On each suspension strut of a small delivery robot, the upper end of a coil spring rests on a collar whose height a mechanic can adjust, and a second, identical collar locks the first. The damper body inside carries an M22 × 1 thread; the spring is 32 mm outside, of 3.2 mm wire, and pushes along the axis with up to 300 N at full travel. Road spray reaches it, and with eight per robot the yearly need is 3,200.

A round piece with a thread in the middle is bar work: turn, bore, thread, part off. With 3,200 a year it runs well on a bar lathe. I choose 6061-T6, since 300 N is little for a fine thread and steel would only add weight and rust. It is powder-coated, with the thread masked.

The outside is 33 mm, so that the whole end coil of the 32 mm spring finds a seat. A thickness of 7 mm gives seven turns of thread.

Jam-locking needs real torque on both collars, and a round rim gives a spanner no flats. Six holes, 3 mm wide and 3 mm deep, are therefore drilled into the rim for a pin spanner; with one every 60 degrees the next is always within reach. They sit at mid-thickness, which leaves 2 mm of metal on each side. Both faces are flat, so the same piece serves as seat and as lock.

The model, in OpenSCAD:

```openscad
// Spring collar.

$fn = 96;

DAMPER_D = 22;
COLLAR_D = 33;
COLLAR_T = 7;
CHAMFER = 0.3;
SPANNER_HOLES = 6;  // for a pin spanner; a second collar locks the first
SPANNER_HOLE = [3, 3];  // diameter, depth
eps = 0.01;

module body() {
    cylinder(d = COLLAR_D, h = COLLAR_T - CHAMFER);
    rotate_extrude()
        polygon([
            [0, 0],
            [COLLAR_D / 2, 0],
            [COLLAR_D / 2, COLLAR_T - CHAMFER],
            [COLLAR_D / 2 - CHAMFER, COLLAR_T],
            [0, COLLAR_T]
        ]);
}

module spanner_hole() {
    translate([COLLAR_D / 2 - SPANNER_HOLE[1], 0, COLLAR_T / 2])
        rotate([0, 90, 0])
            cylinder(d = SPANNER_HOLE[0], h = SPANNER_HOLE[1] + eps);
}

difference() {
    body();
    translate([0, 0, -eps])
        cylinder(d = DAMPER_D, h = COLLAR_T + 2 * eps);  // M22 x 1
    for (i = [0 : SPANNER_HOLES - 1])
        rotate([0, 0, i * 360 / SPANNER_HOLES])
            spanner_hole();
}
```
